The hinge pillar of a laboratory coater is a powder coated steel channel, 50 mm wide before coating and open at the back, in which a high-tension lead rises to the lid; its open side must be closed by something removable that is earthed through its screws. From the hinge axis, in mm with x forward and z up, the channel's rear edges lie at x -15, the deck at z -154, and M3 nuts sit in both side walls at x -8.5, z -84 and -134. Retaining clips of 12.4 mm diameter stand out from both sides on the axis, the arm's tail sweeps a radius of 15.3 inside, and the arm, opened to 120 degrees, leans back with its covered upper face 8.2 from the axis; nothing loads the closure beyond handling, and we need 200 a year.

Since the nuts sit in the side walls, a shallow channel that laps round the pillar closes the back and leaves no screw on its rear face. It is laser cut and folded from 1.2 mm DC01, 50.5 mm wide inside. Its sides reach forward to the hinge axis and so overlap the pillar by 15 mm.

The back's inner face lies 16.3 mm behind the axis, 1 mm outside the sweep of the arm's tail. The top ends 3 mm above the axis: the opened arm leans over it there, and would strike a back that rose beyond about 12 mm. The sides are cut away round the hinge, 12 mm back from the axis, which leaves 5.8 mm to the clips. The lower edge stays 0.5 mm off the deck.

The cover is tumbled and powder coated. The seats of its four screws are masked, because the earth connection runs through them.

The extra 0.5 mm of width inside is room for the paint. Pillar and cover each carry about 0.07 mm of powder on both sides, which would make a cover of 50 mm some 0.3 mm too tight, so it would have to be forced on and would scrape the pillar. At 50.5 mm, about 0.1 mm remains on either side, and the screws draw the sides in over it.

The model, in CadQuery:

```python
"""Pillar cover."""

import cadquery as cq

BODY_H = 308
FOOT_H = 20
BEND_R = 1.2
DECK_Z = FOOT_H + BODY_H
PIVOT_Z = 482
PILLAR_W = 50
PILLAR_BOTTOM = DECK_Z - PIVOT_Z
COVER_T = 1.2
PILLAR_COVER_W = PILLAR_W + 0.5  # inside, with room for the paint on pillar and cover
PILLAR_COVER_BACK = -17.5
PILLAR_COVER_TOP = 3
PILLAR_COVER_SCREWS = [(-8.5, -84), (-8.5, -134)]
CLEAR = {3: 3.4, 4: 4.5, 5: 5.5, 6: 6.6}


def block(back, width, radius):
    """A block from x = back to x = 0, as tall as the cover, with its back edges rounded."""
    return (
        cq.Workplane("XY", origin=(back, 0, low))
        .box(-back, width, PILLAR_COVER_TOP - low, centered=(False, True, False))
        .edges("|Z and <X")
        .fillet(radius)
    )


half, low = PILLAR_COVER_W / 2 + COVER_T, PILLAR_BOTTOM + 0.5

cover = block(PILLAR_COVER_BACK, 2 * half, BEND_R + COVER_T).cut(
    block(PILLAR_COVER_BACK + COVER_T, PILLAR_COVER_W, BEND_R)
)

# clears the pivot
pivot = cq.Workplane("XZ").rect(24, 29).extrude(PILLAR_W, both=True).edges("|Y").fillet(10)

screws = (
    cq.Workplane("XZ")
    .pushPoints(PILLAR_COVER_SCREWS)
    .circle(CLEAR[3] / 2)
    .extrude(PILLAR_W, both=True)
)

result = cover.cut(pivot).cut(screws)
```
